The radio receiver of a small drone has a T-shaped antenna. Its crossbar should lie across the tail, away from the frame plates, and survive a tumble.

- Datum: body centre, y forward, z up from the deck's top; millimetres.
- Two aluminium posts, 4.6 across, stand on the deck at (±12, -80.5). They are free at the top during assembly.
- The deck ends at y = -84.7 at the posts. Between them a notch, 6.4 wide at its root and 19 at the tail, runs forward to y = -72.5. The ground is at z = -14.
- Another tail piece rests on this one at z = 3.6, and the roof presses the pile down.
- Antenna ends are up to 4 thick and must lie at least 12 behind the deck, at least 5 off the ground.
- The antenna's 1.2 lead comes from the bay in front of the posts, along the deck.
- No tools to fit it. Flexible filament can't be printed here.
- Quantity: 1,000 a year.

What sticks out behind a drone gets bent, so the holder is TPU, which folds and springs back. It is injection moulded, since it can't be printed.

A flat body 3.6 mm thick fills the height up to the next piece. Its two 4.5 mm bores stretch over the 4.6 mm posts, with a 0.4 mm lead-in below. That grip and the roof's pressure hold it, so it needs no screws.

Two arms run back to loops 5 mm wide, far apart, which carry the crossbar on both sides of its middle. Their 4.4 mm holes take the 4 mm ends and lie 15.6 mm behind the deck. The loops hang below deck level, clear of what is stacked above, and their lowest point is still 6.3 mm above the ground. A 2 mm hole sits above each large one.

Underneath, a channel 1.6 mm high lets the 1.2 mm lead run straight on at deck level. It lies over the deck's notch, so nothing pinches the lead there, but nothing carries it from below either. It is 7 mm wide at its open underside with sloping flanks.

CAD program (FreeCAD, mm):

```python
"""Receiver antenna holder. Two loops for a crosswise T antenna, and a channel underneath for its lead.

Here z is measured from the ground, so the deck's top is at z = 14."""

import math
import FreeCAD as App
import Part
from FreeCAD import Vector

FOOT_H = 6
FLOOR_T = 2.5  # the deck's thickness
ARM_T = 5.5
Z_ARM = FOOT_H
Z_MIDDLE = Z_ARM + ARM_T
Z_DECK = Z_MIDDLE + FLOOR_T
LEAD_IN = 0.4  # at the mouth of what takes a part, or on the end that enters
TAIL_BOLT = (12, -80.5)
STANDOFF_D = 4.6
GRIP = 0.1  # how much smaller a soft seat is drawn than what it is stretched over
SLEEVE_D, SLEEVE_BORE = 7.6, STANDOFF_D - GRIP
RX_T = 3.6
Z_GPS = Z_DECK + RX_T
RX_HALF = [(0, -81.5, 2), (7, -76.7, 3), (15.7, -76.7, 3.8), (16.8, -92, 5), (16.8, -99, 0), (11.8, -99, 0), (11.8, -91, 5), (8.5, -85.3, 3)]
LOOP_X, LOOP_W = 11.8, 5
LOOP = [(-92.5, Z_GPS, 0), (-99.4, Z_GPS, 0.8), (-101.7, 15.2, 2), (-104.4, 9.8, 3), (-102, 6.3, 2), (-97, 6.3, 1), (-92.5, Z_DECK, 0)]
LOOP_HOLES = [((-100.3, 9.9), 4.4), ((-97, 14.2), 2)]
RX_CHANNEL = (7, 1.6, 35)  # width, height, flank angle


def whole(half):
    """The right half of an outline, and its mirror image."""
    return half + [(-x, y, r) for x, y, r in half[::-1] if x]


def pair(point):
    return [(point[0], point[1]), (-point[0], point[1])]


def outline(corners):
    """The face inside straight edges that meet in rounded corners."""
    turns = []
    for before, (x, y, r), after in zip(corners[-1:] + corners[:-1], corners, corners[1:] + corners[:1]):
        at = Vector(x, y, 0)
        a = (Vector(before[0], before[1], 0) - at).normalize()
        b = (Vector(after[0], after[1], 0) - at).normalize()
        half = a.getAngle(b) / 2
        run = r / math.tan(half)
        turns.append((at + a * run, at + (a + b).normalize() * (r / math.sin(half) - r), at + b * run) if r else (at, at, at))
    edges = []
    for (start, middle, end), following in zip(turns, turns[1:] + turns[:1]):
        if start != end:
            edges.append(Part.Arc(start, middle, end).toShape())
        edges.append(Part.LineSegment(end, following[0]).toShape())
    return Part.Face(Part.Wire(edges))


def sleeve_bores(z, height):
    """The two bores that are stretched over the rear standoffs, with a lead-in below."""
    bores = []
    for x, y in pair(TAIL_BOLT):
        bores.append(Part.makeCylinder(SLEEVE_BORE / 2, height, Vector(x, y, z)))
        bores.append(Part.makeCone(SLEEVE_BORE / 2 + LEAD_IN, SLEEVE_BORE / 2, LEAD_IN, Vector(x, y, z)))
    return bores


plate = outline(whole(RX_HALF))
plate.translate(Vector(0, 0, Z_DECK))
holder = plate.extrude(Vector(0, 0, RX_T))
for bore in sleeve_bores(Z_DECK, RX_T):
    holder = holder.cut(bore)

upright = App.Rotation(Vector(1, 1, 1), 120)  # x to y, y to z
for x in (LOOP_X, -LOOP_X - LOOP_W):
    loop = outline(LOOP)
    loop.Placement = App.Placement(Vector(x, 0, 0), upright)
    holder = holder.fuse(loop.extrude(Vector(LOOP_W, 0, 0)))
holder = holder.removeSplitter()

reach = LOOP_X + LOOP_W
for (y, z), d in LOOP_HOLES:
    holder = holder.cut(Part.makeCylinder(d / 2, 2 * reach, Vector(-reach, y, z), Vector(1, 0, 0)))

width, height, angle = RX_CHANNEL
bottom = width / 2
top = bottom - height / math.tan(math.radians(angle))
y = TAIL_BOLT[1] - SLEEVE_D
channel = Part.Face(Part.makePolygon([
    Vector(-bottom, y, Z_DECK),
    Vector(bottom, y, Z_DECK),
    Vector(top, y, Z_DECK + height),
    Vector(-top, y, Z_DECK + height),
    Vector(-bottom, y, Z_DECK),
]))
holder = holder.cut(channel.extrude(Vector(0, 2 * SLEEVE_D, 0)))

result = holder.removeSplitter()
Part.show(result)
```
